Two beams join the side frames of a tracked carrier and bear the machine on top; this is the front one, 60 a year. It fits between the frames' inner walls, 1,290 mm apart, and is welded to them all round, while the tracks' centre lines are 1,500 mm apart. With the carrier standing, 46.6 kN can rest on the middle of the beam.

Machines are welded or clamped to its top, which must be plain and lie 317 mm above ground. At least 150 mm must stay free beneath the beam. It works in mud and water, and no hose or cable needs to pass through it.

With the top at 317 mm and 150 mm free below, the beam may be 167 mm deep. I take rectangular tube of S355, 240 × 130 mm with a 6 mm wall, which leaves 187 mm under it. The tracks carry it 1,500 mm apart, so the moment is 46.6 × 1.5 / 4 = 17.5 kN m. On 186 cm³ that makes 94 MPa, about a quarter of yield, and leaves room for twisting on rough ground.

A closed tube resists that twisting far better than an I-beam of the same weight. Laid flat, it also offers a wide top for clamps and weld seams.

No mill stocks tube of 240 × 130 mm, and 60 beams a year are too few to have it rolled. So two pieces of 6 mm plate, 1,290 mm long, are pressed into channels 240 mm wide and 65 mm deep, and butt-welded toe to toe. The seams run at mid-height of the sides, where bending hardly stresses them. Then comes one 8 mm hole in the middle of the underside. Once both ends are welded shut, the hole lets hot air out and later drains water. At its edge the stress locally reaches about 280 MPa, still below yield. The top has no holes.

The part in OpenSCAD (millimetres):

```openscad
// Front crossbeam. The carried machine is welded or clamped to its plain top; nothing runs inside it.
// The origin is the middle of the beam, 252 above ground; y runs along it and z up.

$fn = 96;

GAUGE = 1500;
FRAME_HALF = 105;
BEAM_W = 240;
BEAM_H = 130;
BEAM_WALL = 6;
BEAM_R = 18;
BEAM_LENGTH = GAUGE - 2 * FRAME_HALF;
VENT_D = 8;  // vents and drains a beam
eps = 0.01;

module rounded_rectangle(w, h, r) {
    offset(r = r)
        square([w - 2 * r, h - 2 * r], center = true);
}

difference() {
    rotate([90, 0, 0])
        linear_extrude(height = BEAM_LENGTH, center = true)
            difference() {
                rounded_rectangle(BEAM_W, BEAM_H, BEAM_R);
                rounded_rectangle(BEAM_W - 2 * BEAM_WALL, BEAM_H - 2 * BEAM_WALL, BEAM_R - BEAM_WALL);
            }
    translate([0, 0, -BEAM_H / 2 - eps])
        cylinder(d = VENT_D, h = BEAM_WALL + 2 * eps);
}
```
